- Fixed axle of a direct-drive hub motor in an indoor robot's wheel.
- Datum: the wheel's mid-plane, on the axis; plus is outward.
- Two ball bearings, 15 × 32 × 9 mm, with inner rings at -24 to -15 and +13 to +22. The hub turns; the inner rings stand still and must slide on.
- Stator: 18 mm bore from -1 to about +13, pressed on, with a 4 × 4 × 10 mm key centred at +6.
- Shaft seal for 15 mm, at -32 to -25.
- Holder: 28 mm long, centred at -59, with a slot 15.1 mm wide and 12.9 mm deep, closed by a flat plate. It must also fix the axle endways.
- A 7 mm motor cable enters at the inner end; its cores come out between inner bearing and stator.
- The hub's closed wall begins at +23.5.
- Load: 333 N at the datum, 12 N m peak torque.
- 6000 a year.

The cable decides the section: a 9 mm bore runs from the inner end to -5, and a slot of 12 × 7 mm lets the cores out. I place that slot in a 20 mm collar, from -15 to -1, which also stops the inner bearing and the stator.

The bearing seats are ground to 14.99 mm so that the rings slide, and the stator's seat is 18.03 mm for its press fit. The key takes 12 N m / 9 mm = 1330 N, or 89 MPa on the straight flank of the 2.5 mm deep keyway.

Two flats 13 mm apart fill the holder's slot and stand 0.1 mm proud for the plate to press on. They are recesses 28.3 mm long, so their shoulders fix the axle both ways. Bending is worst there: 333 N × 45 mm / 259 mm³ = 58 MPa, low for C45.

The axle is turned from both ends, then milled, ground and blackened.

The part in CadQuery (millimetres):

```python
"""Wheel axle."""

import cadquery as cq

BOTH = (1, -1)
TRACK = 340
TYRE_D = 140
AXLE_Z = TYRE_D / 2
CASTOR_H = 85
ARM_X = 111
AXLE_D, AXLE_FLATS, AXLE_BORE, AXLE_COLLAR, STATOR_SEAT = 15, 13, 9, 20, 18
AXLE_Z0, AXLE_FLAT_AT, AXLE_Z1, AXLE_BORE_END = -76, ARM_X - TRACK / 2, 22, -5  # along the axle, from the tyre's middle outward
AXLE_SHOULDERS, STATOR_SHOULDER, AXLE_BORE_POINT = (-15, 13), -1, 1.64
KEY, KEY_AT, KEY_DEPTH, LEAD_SLOT, LEAD_SLOT_AT = (10, 4), 6, 2.5, (12, 7), -8.5
ARM_Z = CASTOR_H
CLAMP_GAP = 0.1
CLAMP = (28, 48, ARM_Z - AXLE_Z + AXLE_FLATS / 2 - CLAMP_GAP)
AXLE_FLAT_L = CLAMP[0] + 0.3  # clamp and plate lie between the flats' shoulders, which place the wheel both ways
STATOR_PRESS = 0.03
JOURNAL_PLAY = 0.01


def turned(corners):
    """A body of revolution about z, from corners (radius, z)."""
    return cq.Workplane("XZ").polyline(corners).close().revolve(360, (0, 0, 0), (0, 1, 0))


r, collar, stator = (AXLE_D - JOURNAL_PLAY) / 2, AXLE_COLLAR / 2, (STATOR_SEAT + STATOR_PRESS) / 2
inner, outer = AXLE_SHOULDERS
axle = turned([(0, AXLE_Z0), (r - 0.8, AXLE_Z0), (r, AXLE_Z0 + 0.8), (r, inner), (collar, inner), (collar, STATOR_SHOULDER), (stator, STATOR_SHOULDER),
               (stator, outer - 0.5), (stator - 0.5, outer), (r, outer), (r, AXLE_Z1 - 0.8), (r - 0.8, AXLE_Z1), (0, AXLE_Z1)])
axle = axle.cut(turned([(0, AXLE_Z0), (AXLE_BORE / 2, AXLE_Z0), (AXLE_BORE / 2, AXLE_BORE_END), (0, AXLE_BORE_END + AXLE_BORE_POINT)]))
for s in BOTH:
    flat = cq.Workplane("XY").box(AXLE_D - AXLE_FLATS / 2, 2 * r, AXLE_FLAT_L)
    axle = axle.cut(flat.translate((s * (AXLE_D + AXLE_FLATS / 2) / 2, 0, AXLE_FLAT_AT)))
for size, z, floor in ((KEY, KEY_AT, STATOR_SEAT / 2 - KEY_DEPTH), (LEAD_SLOT, LEAD_SLOT_AT, 0)):
    axle = axle.cut(cq.Workplane("YZ", origin=(floor, 0, z)).slot2D(*size, angle=90).extrude(collar))

result = axle
```
